- Slow-side pinion of a micro servo's gear train. It takes torque from a wheel fixed on its lower end and drives the output gear.
- Heights are from its underside, which rests on another gear.
- Wheel: brass, 1.0 mm thick, bore 2.5 H7, from 0 to 1.0.
- Output gear: 31 teeth, module 0.3, 20 degrees, shift -0.45, tip 9.66, from 1.25 to 3.75, axes 6.0 apart.
- Axle: fixed hardened steel pin, 1.2 diameter. A fixed boss lies at 4.0 above.
- At stall: 63 mN m, and about 36 N across the axle. About 400 rpm at most, greased.
- 300,000 a year.

Centres of 6.0 mm at module 0.3 make 40 teeth in all, so this pinion has 9. A shift of +0.45 balances the output gear's and nearly avoids undercut, which would need 0.47.

The pinion turns straight on the steel pin, since a separate bush would use up the 0.49 mm wall under the teeth. That calls for a bearing metal. Phosphor bronze bears 36 / (1.2 x 3.85) = 8 MPa at stall and is harder than the brass wheels. The bore is 1.24, because pressing the wheel on closes it slightly.

Teeth cut beside a solid wheel would leave the hob no run-out. So the teeth are hobbed along the full length, and over the lowest 1.0 mm their tips lie at 2.53, where the nine lands grip the wheel's bore like a knurl. The full tips above form its shoulder. A length of 3.85 leaves 0.15 of end play under the boss.

CAD program (build123d, mm):

```python
"""Third pinion."""

import functools
import math
from build123d import *

UPPER_SEAM = 14.6
WELL_Z, PAD_H = UPPER_SEAM - 0.25, 0.15  # well of the first wheel, and the thrust pad in it
MODULE = 0.3
PRESSURE_ANGLE, BACKLASH, ROOT_R = 20, 0.015, 0.1
STOUT_PINION = (9, 0.45, 3.52, BACKLASH)
THIN_T, THICK_T, WHEEL_BORE = 0.6, 1.0, 2.5
PRESS, RUN_PLAY, BREAK, MOUTH = 0.03, 0.02, 0.1, 0.15  # MOUTH: the lead-in of a bore whose wall has no room for more
PINION_PLAY = RUN_PLAY + 0.02  # before the wheel is pressed on, which closes the bore under it
END_PLAY, WHEEL_GAP = 0.15, 0.25  # each stack may lift by the one, and the wheels stand apart by the other
GEAR1_Z = WELL_Z + PAD_H
GEAR2_Z = GEAR1_Z + THIN_T + WHEEL_GAP
GEAR3_Z = GEAR2_Z + THIN_T + WHEEL_GAP
OUTPUT_Z, OUTPUT_FACE = GEAR3_Z + THICK_T + WHEEL_GAP, 2.5
BOSS_Z = OUTPUT_Z + OUTPUT_FACE + WHEEL_GAP  # underside of the ribs and the boss in the tower
PINION3_L = BOSS_Z - END_PLAY - GEAR3_Z
PIN_D = 1.2


def polar(radius, angle):
    return radius * math.cos(angle), radius * math.sin(angle)


@functools.cache
def gear_outline(gear):
    """Involute teeth, the first on +x."""
    teeth, shift, tip_d, backlash = gear
    alpha = math.radians(PRESSURE_ANGLE)
    base, root, tip = MODULE * teeth / 2 * math.cos(alpha), MODULE * (teeth / 2 - 1.25 + shift), tip_d / 2

    def half_angle(radius):
        roll = math.acos(min(base / radius, 1))
        at_pitch = (math.pi / 2 + 2 * shift * math.tan(alpha) - backlash / MODULE) / teeth
        return at_pitch + math.tan(alpha) - alpha - math.tan(roll) + roll

    start = max(base, root)
    radii = [start + (tip - start) * k / 4 for k in range(5)]
    with BuildSketch() as tooth:
        with BuildLine():
            left = Spline([polar(r, half_angle(r)) for r in radii])
            right = Spline([polar(r, -half_angle(r)) for r in radii])
            ThreePointArc(left @ 1, (tip, 0), right @ 1)
            Polyline(left @ 0, polar(root - MODULE, half_angle(start)), polar(root - MODULE, -half_angle(start)), right @ 0)
        make_face()
    with BuildSketch() as outline:
        Circle(root)
        with PolarLocations(0, teeth):
            add(tooth.sketch)
        fillet(outline.vertices().filter_by(lambda v: abs(math.hypot(v.X, v.Y) - root) < 1e-4), ROOT_R)
    return outline.sketch


def pinion_profile(gear, length, wheel_t):
    """The blank as (radius, z): the spigot of the wheel, then the tips."""
    spigot, tip = (WHEEL_BORE + PRESS) / 2, gear[2] / 2
    return [(spigot - BREAK, 0), (spigot, BREAK), (spigot, wheel_t), (tip, wheel_t), (tip, length)]


gear = STOUT_PINION
length = PINION3_L
wheel_t = THICK_T
axle = PIN_D

with BuildPart() as part:
    extrude(gear_outline(gear), amount=length)
    # the teeth are turned down under the wheel
    with BuildSketch(Plane.XZ):
        Polygon(*pinion_profile(gear, length, wheel_t)[:3], (gear[2], wheel_t), (gear[2], 0), align=None)
    revolve(axis=Axis.Z, mode=Mode.SUBTRACT)
    with Locations(Rotation(180, 0, 0)):
        CounterSinkHole((axle + PINION_PLAY) / 2, (axle + PINION_PLAY) / 2 + MOUTH, counter_sink_angle=90)

result = part.part
```
